- Carries a coil round the end of one stator tooth and keeps it off the iron. It is used on both ends of the core: 480,000 a year.
- Datum: the core's end face; radii from the motor's axis, along the tooth.
- Tooth: 5.2 mm wide, from radius 21.5 to 30.5, with a 1.8 mm hole at radius 31.8. Teeth stand every 30°.
- Slot liners: 0.25 mm film, fitted first. It covers both sides of the tooth and stands 1.5 mm out of the core there, so nothing between the cheeks may be wider than the tooth at that height.
- Coil: 82 turns of 0.51 mm wire, 3 mm high over the end, laid by a needle from the 40 mm bore. The rotor passes through that bore.
- A wedge slides in along each slot mouth afterwards and needs the room out to radius 22.55.
- At the rear end, two 1 mm pins, each with a knurl 1.08 mm across at its lower end to grip the plastic, at radius 31.8, 2.2 mm either side of the centreline, take the coil's tails. A circuit board rests 6 mm above the core.
- Winding about 125 °C; flame-retardant.

The coil needs a smooth bend and a wall at each side. A saddle 2.3 mm high with 0.8 mm rounded edges turns the wire. Two cheeks hold it in. They stand 6 mm high, above the coil's 5.3 mm, so the board rests on them and not on the wire.

The inner cheek is 8.8 mm wide, which leaves about 2 mm to its neighbour for the needle. It begins at radius 20.4, outside the bore. A step behind it reaches radius 22.55 and keeps the first turns out of the wedge's way.

Outside stands a post 4.1 mm high with two holes of 0.99 mm for the pins to press into. The outer cheek is cut down above it, so the tails run straight across to the pins. A tapered 1.7 mm peg underneath locates the part in the core.

It is moulded in PBT-GF30 V0 with 1° of draft. The part is symmetrical about its tooth, so turned over it fits the other end too, and one mould serves; the front posts stay empty.

The part in FreeCAD (millimetres):

```python
"""Tooth insulator. Sits on the end of a tooth: a saddle for the coil between two cheeks, a step that keeps the wedges' way clear, and a post for two terminal pins."""

import math

import FreeCAD as App
import Part
from FreeCAD import Vector

DRAFT, CORE_DRAFT = 1, 3  # walls lean so that they leave the die
TOOTH_W = 5.2
TIP_U = 21.5
YOKE_U = 30.5
PEG_U = 31.8
PEG_D = 1.7
PEG_H = 1.3
LINER_T = 0.25
WEDGE_T = 0.8
WEDGE_PLAY = 0.1
SADDLE_H, SADDLE_R, CHEEK_T, CHEEK_H, INNER_CHEEK_W, OUTER_CHEEK_W = 2.3, 0.8, 1.1, 6, 8.8, 14
POST_W, POST_T, POST_H = 7.4, 2.6, 4.1
PIN_D = 1
PIN_FIT = 0.01
PIN_U = 31.8
PIN_V = 2.2
PIN_DEPTH = 3
COIL_FROM = TIP_U + LINER_T + WEDGE_T + WEDGE_PLAY


def figure(corners, u):
    """A closed face across the tooth at u, through corners (y, z)."""
    points = [Vector(u, y, z) for y, z in corners]
    return Part.Face(Part.makePolygon(points + points[:1]))


def mirrored(half):
    return [*half, *[(-x, *rest) for x, *rest in reversed(half)]]


def drafted_block(u, length, width, radius, height):
    """A block with rounded corners, centred on (u, 0), that narrows upwards by DRAFT."""
    du, dv = length / 2 - radius, width / 2 - radius
    sections = []
    for z in (0, height):
        r = radius - z * math.tan(math.radians(DRAFT))
        arcs = [
            Part.makeCircle(r, Vector(u + i * du, j * dv, z), Vector(0, 0, 1), angle, angle + 90)
            for i, j, angle in ((1, 1, 0), (-1, 1, 90), (-1, -1, 180), (1, -1, 270))
        ]
        edges = []
        for arc, following in zip(arcs, arcs[1:] + arcs[:1]):
            start = arc.valueAt(arc.LastParameter)
            end = following.valueAt(following.FirstParameter)
            edges += [arc, Part.makeLine(start, end)]
        sections.append(Part.Wire(edges))
    return Part.makeLoft(sections, True, True)


saddle = figure(mirrored([(TOOTH_W / 2, 0), (TOOTH_W / 2 - 0.05, SADDLE_H)]), TIP_U - 0.5).extrude(Vector(YOKE_U - TIP_U + 1, 0, 0))
saddle_edges = [e for e in saddle.Edges if e.CenterOfMass.z > SADDLE_H - 0.01 and abs(e.CenterOfMass.y) > 1]
saddle = saddle.makeFillet(SADDLE_R, saddle_edges)

inner_cheek = drafted_block(TIP_U - CHEEK_T / 2, CHEEK_T, INNER_CHEEK_W, 0.3, CHEEK_H)
outer_cheek = drafted_block(YOKE_U + CHEEK_T / 2, CHEEK_T, OUTER_CHEEK_W, 0.3, CHEEK_H)
step = drafted_block(COIL_FROM - WEDGE_PLAY - 1, 2, TOOTH_W - 0.6, 0.4, CHEEK_H)
insulator = saddle.multiFuse([inner_cheek, outer_cheek, step]).removeSplitter()

notch = figure(mirrored([(POST_W / 2 - 0.3, POST_H), (POST_W / 2, CHEEK_H)]), YOKE_U - 1).extrude(Vector(POST_T, 0, 0))
insulator = insulator.cut(notch)

post = drafted_block(YOKE_U + POST_T / 2, POST_T, POST_W, 0.5, POST_H)
insulator = insulator.fuse(post).removeSplitter()

for v in (PIN_V, -PIN_V):
    hole = Part.makeCylinder((PIN_D - PIN_FIT) / 2, PIN_DEPTH, Vector(PIN_U, v, POST_H), Vector(0, 0, -1))
    insulator = insulator.cut(hole)

peg_end_r = PEG_D / 2 - PEG_H * math.tan(math.radians(CORE_DRAFT))
peg = Part.makeCone(PEG_D / 2, peg_end_r, PEG_H, Vector(PEG_U, 0, 0), Vector(0, 0, -1))
insulator = insulator.fuse(peg).removeSplitter()

result = insulator
Part.show(result)
```
